The back of a talking charm's head needs a coloured band that lets the speaker's sound out. Positions are from the head's centre, y rearward, z up, in mm.

- Lies on the rear shell's domed skin, which reaches y 29.3 at the back.
- Speaker: centred at x 0, z 7.2, firing rearward through an opening that is about 13.5 × 9.5 at the skin.
- Two head screws at (±17.5, 11) sit in 3.6 wells under the band. A repairer must reach them with the band in place.
- The shell offers two locating holes, 1.4 across, at (±10.6, 5.8).
- Keep clear of the power button's dish, which ends at z 1.0; of the ears, whose top edge is at z 3 where y is 11.8; and of a hanger post leaving the skin at y 17, z 20.
- Carried in a bag, so no edge may snag.
- Volume: 100,000 a year.

Three neighbours draw the outline. The lower edge runs at about z 1.7 at the back, above the button's dish, and rises to z 4 where it passes the ear. The upper edge stays near z 16 below the hanger post, then drops to meet the lower one in front. The band starts 9.2 mm behind the seam and wraps round the back.

It is a 1 mm skin that follows the head, injection moulded in ABS and bonded with a 0.05 mm line. Being thin, it stands little proud, but a bag can still catch on a plain edge: that is a step 1.05 mm high, sharper than square in front, and plain driver holes have sharp rims. So the outer edge is rounded by 0.5 mm all round, and those rims by 0.3 mm. At the very back, where the shell's dome ends in a small flat, the band stays domed and is about 0.1 mm thicker, so that its rounded edge runs on unbroken.

Fifteen holes of 1.1 mm, in five columns and three rows at 2.3 mm pitch, give the speaker about 14 mm² of open area. Two holes of about 4 mm let a driver through to the head screws, so the bonded band never has to come off. Two 1.2 mm pegs enter the shell's holes and fix the band's place while the bond sets. Holes and pegs all run front to back, so the mould needs no slide.

CAD program (CadQuery, mm):

```python
"""Rear trim."""

import math
import cadquery as cq

SKIN_DRAFT, CORE_DRAFT = 2, 0.6  # degrees
PLAY, BOND = 0.1, 0.05  # between moulded pieces; a bond line
HEAD_HALF, HEAD_UP, HEAD_DOWN, HEAD_FULL = 24.4, 24, 20.5, (2.5, 2.8)
BACK = (29.5, 2.0, 2.4, 2.0, (2.3, 2.3))
TRIM_T = 1
TRIM_ROUND, DRIVER_ROUND = 0.5, 0.3  # the outer edge, and the rims of the driver's holes: nothing to snag in a bag
TRIM_EDGE = ((33, 17), (18, 16.1), (12.5, 14.1), (9.2, 8.5), (11.8, 4), (18, 2.3), (33, 1.6))  # y, z
TRIM_PEGS, TRIM_PEG_D, TRIM_PEG_Y = ((10.6, 5.8), (-10.6, 5.8)), 1.2, 23.2
GRILLE_D, GRILLE_PITCH, GRILLE_COUNT = 1.1, 2.3, (5, 3)
HEAD_SCREWS = [(side * x, z) for x, z in ((17.5, 11), (15.8, -11.8)) for side in (1, -1)]
WELL_D = 3.6
SPEAKER_Z = 7.2


def tan(degrees):
    return math.tan(math.radians(degrees))


def oval(half, up, down, full, at=(0, 0), count=32):
    """Points round a full ellipse, from its lowest. full: 2 is an ellipse, 3 nearly a rounded square; above and below."""
    points = []
    for k in range(count):
        x, z = math.sin(2 * math.pi * k / count), -math.cos(2 * math.pi * k / count)
        reach = (abs(x) ** full[z < 0] + abs(z) ** full[z < 0]) ** (-1 / full[z < 0])
        points.append((at[0] + half * reach * x, at[1] + (up if z > 0 else down) * reach * z))
    return points


def section(points, y):
    """The smooth outline through those points, across Y at y."""
    edge = cq.Edge.makeSpline(
        [cq.Vector(x, y, z) for x, z in points], periodic=True, parameters=list(range(len(points) + 1))
    )
    return cq.Wire.assembleEdges([edge])


def stations(full, tip=()):
    """Even steps along a dome of that fullness, as parts of its depth. tip: further steps, in degrees."""
    angles = [math.radians(a) for a in (*range(0, 85, 7), *tip)]
    return [math.sin(a) * (math.sin(a) ** full + math.cos(a) ** full) ** (-1 / full) for a in angles]


def pin(x, z, d, y0, y1):
    """A round boss or core along Y: d across at y0, and wider toward y1."""
    long = abs(y1 - y0)
    return cq.Solid.makeCone(
        d / 2, d / 2 + long * tan(CORE_DRAFT), long, cq.Vector(x, y0, z), cq.Vector(0, y1 - y0, 0)
    )


def head(half, inset=0, tip=()):
    """The back half of the head, inset under its skin, or outside it where inset is negative."""
    depth, side, top, chin, last = half
    depth -= inset
    wires = []
    for t in stations(side, tip):
        lean = inset + depth * t * tan(SKIN_DRAFT)
        sizes = [(r - lean) * (1 - t**n) ** (1 / n) for r, n in ((HEAD_HALF, side), (HEAD_UP, top), (HEAD_DOWN, chin))]
        wires.append(section(oval(*sizes, [a + (b - a) * t * t for a, b in zip(HEAD_FULL, last)]), depth * t))
    return cq.Solid.makeLoft(wires)


def trim_zone():
    upper, lower = [
        (cq.Vector(*end) - cq.Vector(*start)).normalized() for start, end in (TRIM_EDGE[:2], TRIM_EDGE[-2:])
    ]
    return (
        cq.Workplane("YZ", origin=(-2 * HEAD_HALF, 0, 0))
        .moveTo(*TRIM_EDGE[0])
        .lineTo(*TRIM_EDGE[1])
        .spline(TRIM_EDGE[2:-1], tangents=[upper, lower], includeCurrent=True)
        .lineTo(*TRIM_EDGE[-1])
        .close()
        .extrude(4 * HEAD_HALF)
    )


def trim_pegs():
    skin = head(BACK, -TRIM_T / 2)
    return [
        cq.Workplane(obj=pin(x, z, TRIM_PEG_D, TRIM_PEG_Y, BACK[0])).intersect(skin) for x, z in TRIM_PEGS
    ]


def trim_holes():
    """The speaker's grille, and a way for the driver to each of the two upper screws."""
    holes = (
        cq.Workplane("XZ", origin=(0, BACK[0] + 2, SPEAKER_Z))
        .rarray(GRILLE_PITCH, GRILLE_PITCH, *GRILLE_COUNT)
        .circle(GRILLE_D / 2)
        .extrude(8)
    )
    for x, z in HEAD_SCREWS[:2]:
        holes = holes.union(pin(x, z, WELL_D + 3 * PLAY, TRIM_EDGE[3][0], BACK[0]))
    return holes


trim = (
    cq.Workplane(obj=head(BACK, -TRIM_T - BOND, (89,)))  # domed on over the flat at the shell's tip, so that the lower edge has no corner
    .intersect(trim_zone())
    .faces("%BSPLINE")
    .edges()
    .fillet(TRIM_ROUND)
    .cut(trim_holes())
)
trim = (
    trim.faces("%CONE")
    .edges("not %LINE")
    .filter(lambda e: e.Center().y > TRIM_EDGE[2][0])  # only where the driver goes in
    .fillet(DRIVER_ROUND)
    .cut(head(BACK, -BOND))
)
for peg in trim_pegs():
    trim = trim.union(peg)

result = trim
```
